A small toy rover needs a wheel body that carries a separate rubber tyre and sits between two gears on one axle.

From the wheel's mid-plane and axis:
- The axle is a cross, 4.7 mm over its tips with 1.8 mm arms. It turns the wheel, with up to 80 N mm in a jam.
- On each side a gear's hub butts at 5.25 mm. The gear's inner parts fill a radius of 9.0 mm from there outward, and its toothed disc begins at 7.35 mm.
- The hollow tyre is 13.6 mm wide. Its two beads, each 2 mm wide at the tyre's sides, have a bore of 20.5 mm. Between them it is open to a radius of 12 mm within 4.2 mm of the mid-plane.
- The tyre must not walk off sideways when the rover turns on the spot.
- 80,000 a year.

The gears on both sides decide the section. The hub is only 10.5 mm long against a 13.6 mm rim, so each gear nests 1.55 mm inside the rim. The rim's bore has a radius of at least 9.15 mm, just clear of the gear's 9.0. A 1.6 mm web joins rim and hub, with rounded roots.

The rim is 20.8 mm across, so the beads sit on it stretched by 0.15 mm a side. Between them stands a ridge 0.8 mm high, which stops them from sliding across. Its crown, at a radius of 11.2, still clears the tyre's hollow.

The axle's cross fits closely over the middle 4.2 mm, and the hole opens slightly beyond for draft. In a jam, four flanks share 80 N mm, which gives about 2.5 MPa, so ABS will do. A narrow bead on the four tips keeps the wheel from sliding along the axle.

The mould parts on the ridge's crown and is gated there. The tyre hides both marks.

The model, in CadQuery:

```python
"""Wheel. A rim with a ridge between the tyre's beads; its hub is short, so that the gears on both sides nest in it"""

import math
import cadquery as cq

PLATE = 3.2
GAP = 0.1  # the cross hole's play across the axle, and the lean of the drafted faces
STUD_EDGE = 0.2
GRIP = 0.04  # interference a side on the cross hole's narrow bead
ROOF = 1.1
SEAT = PLATE - ROOF  # half the length over which the cross hole fits closely
DRAFT = 0.5
SLOPE = math.tan(math.radians(DRAFT))
HOLE_D = 4.9
AXLE_D = HOLE_D - 2 * GAP  # over the axle's tips: 0.2 under the round holes that it runs in
AXLE_ARM, LEAD_IN = 1.8, 0.3
BEAD_LAND, BEAD_RAMP = 1.4, 0.6  # a cross hole goes on with about 30 N
TYRE_W = 13.6
TYRE_WALL = 2
RIM_D, RIM_WALL, RIM_RIDGE, WHEEL_HUB_L, WHEEL_HUB_D, WHEEL_WEB = 20.8, 1.15, 0.8, 10.5, 7, 1.6


def spun(*points):
    """A solid of revolution about z from (radius, z) points."""
    return cq.Workplane("XZ").polyline(points).close().revolve(360, (0, 0, 0), (0, 1, 0))


def cross(arm=AXLE_ARM, across=AXLE_D):
    return (
        cq.Sketch()
        .rect(2 * across, arm)
        .rect(arm, 2 * across)
        .circle(across / 2, mode="i")
        .clean()
    )


def cross_hole(length, seat):
    """Keys on a cross axle, and grips its four tips by a narrow bead. It has a lead-in at each mouth, and draft beyond its seat (half its length)."""
    arm, across, r = AXLE_ARM + GAP, AXLE_D + GAP, AXLE_ARM * 0.75
    crest, high = AXLE_D / 2 - GRIP, BEAD_LAND / 2
    bead = spun((crest, -high), (across / 2 + GRIP, -high - BEAD_RAMP), (across / 2 + GRIP, high + BEAD_RAMP), (crest, high))

    run = length / 2 - seat
    ease = 2 * SLOPE * run
    cone = spun((0, 0), (r + LEAD_IN, 0), (r - LEAD_IN, 2 * LEAD_IN), (0, 2 * LEAD_IN))
    entry = (
        cq.Workplane("XY")
        .placeSketch(cross(arm + 2 * ease, across + 2 * ease))
        .extrude(run, taper=math.degrees(math.atan(2 * SLOPE)))
        .union(cone)
        .translate((0, 0, -length / 2))
    )
    return (
        cq.Workplane("XY")
        .placeSketch(cross(arm, across))
        .extrude(seat, both=True)
        .cut(bead)
        .union(entry)
        .union(entry.mirror("XY"))
    )


r, side, web, ridge, hub = RIM_D / 2, TYRE_W / 2, WHEEL_WEB / 2, TYRE_W / 2 - TYRE_WALL, WHEEL_HUB_D / 2
half = [(0, WHEEL_HUB_L / 2), (hub, WHEEL_HUB_L / 2), (hub + GAP, web), (r - RIM_WALL - GAP, web), (r - RIM_WALL, side),
        (r - STUD_EDGE, side), (r, side - STUD_EDGE), (r, ridge), (r + RIM_RIDGE - GAP, ridge - LEAD_IN)]
body = spun(*half, (r + RIM_RIDGE, 0), *[(x, -z) for x, z in reversed(half)])
hole = cross_hole(WHEEL_HUB_L, SEAT)

result = (
    body.edges("%CIRCLE")
    .filter(lambda edge: math.isclose(abs(edge.Center().z), web, abs_tol=1e-4))
    .fillet(WHEEL_WEB / 2)
    .cut(hole)
)
```
